A damper's gas reservoir, about 0.5 kg with its oil, hangs on a car's chassis panel by this piece. The panel has two M5 holes 45 mm apart. Measured from the first hole along the reservoir, two rubber saddles are centred at 16 and 66 mm. Each is 12 mm long, with a flat back 46 mm wide that rests on the piece. A steel clamp band, 9 mm wide and 0.7 mm thick, goes round each saddle, down its sides and across behind the piece, pulled to about 500 N. Washers hold the piece 1 mm off the panel. Screws with 8 mm hexagon heads sit between piece and reservoir, and a spanner must reach them from the side. It lives in vibration, spray and salt. 400 a year.

Everything it touches is flat, so a flat plate will do, with no bends. I cut it by laser from 3 mm stainless steel 304 and tumble the edges, which would otherwise cut the bands and the rubber.

A strip 22 mm wide joins the two 5.5 mm screw holes and leaves the heads open to a spanner. At each saddle a tab, 17 mm by 58 mm, crosses it. Two slots in each tab, 11 mm by 2 mm and centred 23.6 mm from the middle, let the band through just outside the saddle's flank, so the reservoir can't creep along the plate. The metal round the slots is 3 mm wide at the sides and 4.4 mm at the ends, nowhere less than the sheet's thickness. Inner corners have a 1.5 mm radius against cracks from vibration.

The bands set the sheet's thickness. Each end of a tab is pulled with 500 N, 12 mm outside the strip's edge; less the saddle's push and the band's own pull behind, that leaves about 3.5 N m on a section of 17 mm by 3 mm, or 140 MPa. 304 yields at about 210 MPa. In a 2 mm sheet the stress would be about 330 MPa, and the tabs would bend towards the reservoir and slacken the bands.

The screws have to suit the 3 mm. With a washer under the head, the 1 mm gap and a 2 mm panel, an M5x12 leaves 5 mm for a nut 4.7 mm high, which is too scant. I ask the designer who picks the screws for M5x16.

The part in OpenSCAD (millimetres):

```openscad
// Bracket. X runs along the reservoir; the first screw hole, from which the brief measures, is at x = 13.

$fn = 96;

SADDLE_Z = [29, 79];
SADDLE_H = 46;
STRAP_W = 9;
SLOT_W = 2;
// In a sheet 2 thick, the bands' pull would bend the tabs
BRACKET_T = 3;
STRIP_W = 22;
STRIP_Z = 5;
TAB_W = 17;
TAB_H = 58;
MOUNT_Z = [13, 58];  // the first screw is set 10 from its saddle, for a spanner
MOUNT_HOLE = 5.5;
STRIP_R = 7;
TAB_R = 1.5;

module rounded_rect(size, r) {
    offset(r = r)
        square([size[0] - 2 * r, size[1] - 2 * r], center = true);
}

module strip() {
    translate([(STRIP_Z + SADDLE_Z[1]) / 2, 0])
        rounded_rect([SADDLE_Z[1] - STRIP_Z, STRIP_W], STRIP_R);
}

module tabs() {
    for (z = SADDLE_Z)
        translate([z, 0])
            rounded_rect([TAB_W, TAB_H], TAB_R);
}

module slots() {
    for (z = SADDLE_Z, side = [1, -1])
        translate([z, side * (SADDLE_H / 2 + 0.6)])
            hull()
                for (end = [1, -1])
                    translate([end * STRAP_W / 2, 0])
                        circle(d = SLOT_W);
}

module holes() {
    for (z = MOUNT_Z)
        translate([z, 0])
            circle(d = MOUNT_HOLE);
}

module bracket() {
    linear_extrude(height = BRACKET_T)
        difference() {
            // Fillets the inner corners between strip and tabs
            offset(r = -TAB_R)
                offset(delta = TAB_R)
                    union() {
                        strip();
                        tabs();
                    }
            slots();
            holes();
        }
}

bracket();
```
